Thirty times a year, a spray etcher needs a removable cover for the hand opening over its bath, which keeps in splashes and mist of ferric chloride at up to 50 °C. The opening, 280 x 190 mm with corners of 10 mm radius, is cut in a 10 mm wall, and a frame behind it has ten M5 threads on a rectangle of 258 x 168 mm about the same centre, four along each long side and three along each short one. A sponge seal on the frame, 3 mm thick, has to be pressed to 2 mm, the cover must end flush with the wall's outer face, and no liquid stands against it.

The cover has to lie flush in a 10 mm wall on a seal pressed to 2 mm, so it is 8 mm thick. I rout it from PVC sheet, since its inner face is splashed with ferric chloride.

It measures 279 x 189 mm with corners of 10 mm radius. That leaves a gap of 0.5 mm all round, enough to drop it in by hand while the wall's edge still centres it.

Ten plain holes of 5.5 mm match the frame's threads, 86 mm apart along the long sides and 84 mm along the short ones. Four corner screws alone would leave 258 mm of edge free to bow away from the sponge. The holes' centres lie 10.5 mm inside the edge, over the seal. As no liquid stands against the cover, it needs no ribs.

The model, in CadQuery:

```python
"""Cleanout cover, drawn where it sits in the machine: x runs from the machine's front to its rear, y up from its underside.
The opening's centre is at (245, 495); the cover's outer face is z = 0, and its inner face, on the seal, z = 8."""

import cadquery as cq


def grid(us, vs):
    return [(u, v) for u in us for v in vs]


def about(middle, half):
    return middle - half, middle + half


def grown(box, by):
    return box[0] - by, box[1] + by, box[2] - by, box[3] + by


def corners(box):
    return grid(box[:2], box[2:])


T = 10
OPENING_R = 10
SEAM = 0.5
CLEAR = {3: 3.4, 4: 4.5, 5: 5.5, 6: 6.6}  # holes for screws
SPONGE_GAP = 2
LANE = 245
CLEANOUT, CLEANOUT_LAP = (*about(LANE, 140), 400, 590), 11  # in the left wall, over the bath: for an arm to strainer, float and floor
CLEANOUT_RING = grown(CLEANOUT, -CLEANOUT_LAP)
CLEANOUT_SCREWS = corners(CLEANOUT_RING) + grid(about(LANE, 43), CLEANOUT_RING[2:]) + grid(CLEANOUT_RING[:2], [sum(CLEANOUT[2:]) / 2])

u0, u1, v0, v1 = grown(CLEANOUT, -SEAM)
t = T - SPONGE_GAP

holes = cq.Workplane("XY").pushPoints(CLEANOUT_SCREWS).circle(CLEAR[5] / 2).extrude(t)

result = (
    cq.Workplane("XY")
    .moveTo((u0 + u1) / 2, (v0 + v1) / 2)
    .rect(u1 - u0, v1 - v0)
    .extrude(t)
    .edges("|Z")
    .fillet(OPENING_R)
    .cut(holes)
)
```
